Design the turret's foundation: the piece that joins the arm's towers to the slewing ring and holds the slewing motor.

Datum is the slew axis. Below is the ring's inner race: bore 270 mm, outside 345 mm, twelve M12 threads on a 305 mm circle. The ring's outer race has 86 teeth of module 5, and its top lies 10 mm lower than the inner race's. The motor stands on top, its 17-tooth pinion reaching down into mesh, so its axis lies 257.5 mm from the slew axis, square to the arm. It has an SAE A flange: 82.55 mm pilot, two M12 screws 106.4 mm apart, in line with the arm.

An oil swivel comes up the middle, 80 mm round with two flats 70 mm apart. It must turn with the turret but take no side load. A 12 mm deck is welded all round, out to 350 mm radius; the towers are welded on top, two 15 mm plates along the arm with their inner faces 93 mm to either side of its middle. Arm and tool tip it with about 6.5 kNm at full reach, and with up to 20 kNm when the tool is pressed upward close in. One per machine, 150 a year.

Gear centres decide this part. Ring location and motor pilot must sit in one piece and be cut in one set-up, after the towers and deck have been welded on and have pulled it. So it is a 20 mm S355 plate, laser-cut and drilled, then milled on the finished weldment. Six 5.5 mm holes on a 170 mm circle hold it on the mill. The two beside the towers end 16.6 mm from their inner faces. On a 200 mm circle they would end 3.7 mm from them, and the towers' welds would run into them.

The plate is a 202 mm radius disc over the ring, with a 72 mm radius lobe round the motor. Underneath, a groove 3 mm deep leaves a 269.9 mm spigot that centres the 270 mm race. The motor's pilot hole is 82.60 mm, and its two M12 threads are cut in the plate.

Twelve 13.5 mm holes take the ring screws. At 20 kNm the hardest-pulled one sees 4 × 20 / (12 × 0.305) = 22 kN, about half of what an M12 screw of class 8.8 is drawn to.

The centre hole is 82 mm with flats 71 mm apart. It turns the swivel by its flats and leaves it loose otherwise.

The model, in build123d:

```python
"""Deck seat. The groove for the inner ring and the motor's pilot are cut in one set-up after welding; they set the pinion's centre distance."""

import math
from build123d import *

EYE = "eye"
LEAD_IN = 1
CLEARANCE = {3: 3.4, 4: 4.5, 5: 5.5, 6: 6.6, 8: 9, 10: 11, 12: 13.5, 16: 17.5}
MODULE = 5
RING_TEETH = 86
PINION_TEETH = 17
RING_RACE = 345
RING_BORE = 270
RING_INNER_BOLTS = 305
RING_BOLTS = 12
RING_RECESS = 3
RING_PLAY = 0.1
SAE_A_PILOT, SAE_A_BOLTS, PILOT_PLAY = 82.55, 106.4, 0.05  # SAE J744 flange
SLEW_MOTOR_AT = (0, MODULE * (RING_TEETH + PINION_TEETH) / 2)
DECK_SEAT_T = 20
DECK_GROOVE = (RING_BORE - RING_PLAY, RING_RACE + 3)
DECK_SEAT = [(0, 0, 202, EYE), (*SLEW_MOTOR_AT, 72, EYE)]
FIXTURE_HOLE = 5.5
DECK_FIXTURE = (170, 6)  # circle of screws that hold the weldment on the mill, clear of the towers' welds
SWIVEL_NECK = 80
SWIVEL_FLATS = 70
SWIVEL_FLOAT = 0.5


def polar(length, angle, start=(0, 0)):
    return start[0] + length * math.cos(math.radians(angle)), start[1] + length * math.sin(math.radians(angle))


def heading(a, b):
    return math.degrees(math.atan2(b[1] - a[1], b[0] - a[0]))


def bolt_circle(diameter, count, start=0):
    return [polar(diameter / 2, start + 360 * k / count) for k in range(count)]


def sized(points, diameter):
    return [(*point, diameter) for point in points]


def contour(corners, plane=Plane.XY):
    """The sketch of an outline: straight edges that run tangent into its arcs."""
    wraps = [c[2] if c[-1] == EYE else 0 for c in corners]
    ways = [heading(a, b) + math.degrees(math.asin((ra - rb) / math.dist(a[:2], b[:2])))
            for a, b, ra, rb in zip(corners, corners[1:] + corners[:1], wraps, wraps[1:] + wraps[:1])]
    arcs = []
    for corner, wrap, way_in, way_out in zip(corners, wraps, ways[-1:] + ways, ways):
        if wrap:
            arcs.append((polar(wrap, way_in - 90, corner), polar(wrap, way_out - 90, corner), way_in))
        else:
            back = (corner[2] if len(corner) > 2 else 0) * abs(math.tan(math.radians(way_out - way_in) / 2))
            arcs.append((polar(-back, way_in, corner), polar(back, way_out, corner), way_in))
    with BuildSketch(plane) as sketch:
        with BuildLine():
            for (start, end, way), following in zip(arcs, arcs[1:] + arcs[:1]):
                if math.dist(start, end) > 1e-6:
                    TangentArc(start, end, tangent=polar(1, way))
                Line(end, following[0])
        make_face()
    return sketch.sketch


def bore_through(holes):
    """Holes (x, y, diameter) along z through the piece being built."""
    for x, y, diameter in holes:
        with Locations((x, y)):
            Hole(diameter / 2)


def turned(profile, lead_in=LEAD_IN):
    """A round piece about z from its half section (diameter, z, and a radius where it is rounded), with the edges of both end faces chamfered."""
    with BuildPart() as piece:
        revolve(contour([(diameter / 2, *rest) for diameter, *rest in profile], Plane.XZ), Axis.Z)
        if lead_in:
            ends = piece.edges().filter_by(GeomType.CIRCLE).group_by(Axis.Z)
            chamfer(ends[0] + ends[-1], lead_in)
    return piece.part


Z = Vector(0, 0, 1)
DECK_SCREWS = bolt_circle(RING_INNER_BOLTS, RING_BOLTS)


def deck_seat_blank(motor_hole):
    with BuildPart() as seat:
        with BuildSketch():
            Circle(SWIVEL_NECK / 2 + 2 * SWIVEL_FLOAT)
            Rectangle(2 * SWIVEL_NECK, SWIVEL_FLATS + 2 * SWIVEL_FLOAT, mode=Mode.INTERSECT)  # the swivel's torque stop, loose so that it passes no side load
        stop = extrude(amount=DECK_SEAT_T, mode=Mode.PRIVATE)
        extrude(contour(DECK_SEAT), DECK_SEAT_T, dir=Z)
        add(stop, mode=Mode.SUBTRACT)
        bore_through([*sized(DECK_SCREWS, CLEARANCE[12]), *sized(bolt_circle(*DECK_FIXTURE), FIXTURE_HOLE), (*SLEW_MOTOR_AT, motor_hole)])
    return seat.part


SLEW_MOTOR_SCREWS = [polar(SAE_A_BOLTS / 2, angle, SLEW_MOTOR_AT) for angle in (0, 180)]

(spigot, outside), pilot = DECK_GROOVE, SAE_A_PILOT + PILOT_PLAY
with BuildPart() as seat:
    add(deck_seat_blank(pilot))
    add(turned([(spigot - 2 * LEAD_IN, 0), (outside, 0), (outside, RING_RECESS), (spigot, RING_RECESS), (spigot, LEAD_IN)], 0), mode=Mode.SUBTRACT)
    with Locations((*SLEW_MOTOR_AT, DECK_SEAT_T)):
        add(turned([(0, -LEAD_IN), (pilot, -LEAD_IN), (pilot + 2 * LEAD_IN, 0), (0, 0)], 0), mode=Mode.SUBTRACT)
    bore_through(sized(SLEW_MOTOR_SCREWS, 12))

result = seat.part
```
